- Hangs a downward-looking lidar under a slotted beam on a field robot.
- Datum: the beam's underside and the lidar's back face.
- Beam: 100 mm wide, with M6 slot nuts 37.5 mm either side of its centre line, free to slide along it.
- Lidar: 160 mm wide, 107 mm deep, 124 mm high, 2.3 kg. Its middle must lie 138 mm below the datum. Four M6 threads in the back, at ±60 mm across and ±25 mm in height.
- The lidar scans across the beam; its underside must stay open.
- Jolts to 3 g. The scan must not swing.
- Sun, dust and showers. Ten a year.

Two faces at right angles are needed, one under the beam and one behind the lidar, so I fold one laser-cut plate. The shelf is as wide as the beam and runs 120 mm forward above the lidar. Its four screws lie 65 mm apart lengthwise, to resist nodding. There is 71 mm between shelf and lidar for reaching them.

The lidar's threads stand 120 mm apart, wider than the 100 mm shelf, so the hanging face grows into a disc of 184 mm. It has a 60 mm opening in its middle. The disc stays behind the lidar, out of the scan plane.

A 3 g jolt along the beam puts 68 N x 138 mm = 9.4 N m on the bend. With 4.76 mm plate that is 9,400 / 378 = 25 MPa, low enough that stiffness rather than strength sets the thickness. 5052-H32 takes the 6 mm bend radius. The edges are tumbled so that the powder coat holds on them.

The part in CadQuery (millimetres):

```python
"""Lidar bracket. A shelf under the beam, at z = 0, folded down to a disc whose face is y = 0."""

import cadquery as cq

CHEEK = 4.76
BEND_R = 6
CLEAR = {3: 3.4, 4: 4.5, 5: 5.5, 6: 6.6, 8: 9, 10: 11}
PROFILE_W = 100
SLOT_PITCH = 25
BEAM_Z = 2362
LIDAR_Z = 2224
LIDAR_SHELF, LIDAR_DISC, LIDAR_BOLTS, SHELF_SCREWS = 120, 92, 120, (35, 100)
BOTH = (-1, 1)

LIDAR_HOLES = [(s * LIDAR_BOLTS / 2, z) for s in BOTH for z in (-25, 25)]
SHELF_HOLES = [(s * 1.5 * SLOT_PITCH, -y) for s in BOTH for y in SHELF_SCREWS]

drop = BEAM_Z - LIDAR_Z
disc_plane = cq.Workplane("XZ", origin=(0, 0, -drop))

# The folded plate
plate = (
    cq.Workplane("YZ")
    .moveTo(CHEEK, -drop)
    .lineTo(CHEEK, -CHEEK - BEND_R)
    .tangentArcPoint((-BEND_R, 0), relative=False)
    .lineTo(-LIDAR_SHELF, 0)
    .lineTo(-LIDAR_SHELF, -CHEEK)
    .lineTo(-BEND_R, -CHEEK)
    .tangentArcPoint((0, -CHEEK - BEND_R), relative=False)
    .lineTo(0, -drop)
    .close()
    .extrude(PROFILE_W / 2, both=True)
)

# The disc, with its holes and those of the shelf
result = (
    plate.copyWorkplane(disc_plane)
    .circle(LIDAR_DISC)
    .extrude(-CHEEK)
    .copyWorkplane(disc_plane)
    .circle(60 / 2)
    .cutBlind(-CHEEK)
    .copyWorkplane(disc_plane)
    .pushPoints(LIDAR_HOLES)
    .circle(CLEAR[6] / 2)
    .cutBlind(-CHEEK)
    .copyWorkplane(cq.Workplane("XY"))
    .pushPoints(SHELF_HOLES)
    .circle(CLEAR[6] / 2)
    .cutBlind(-CHEEK)
)
```
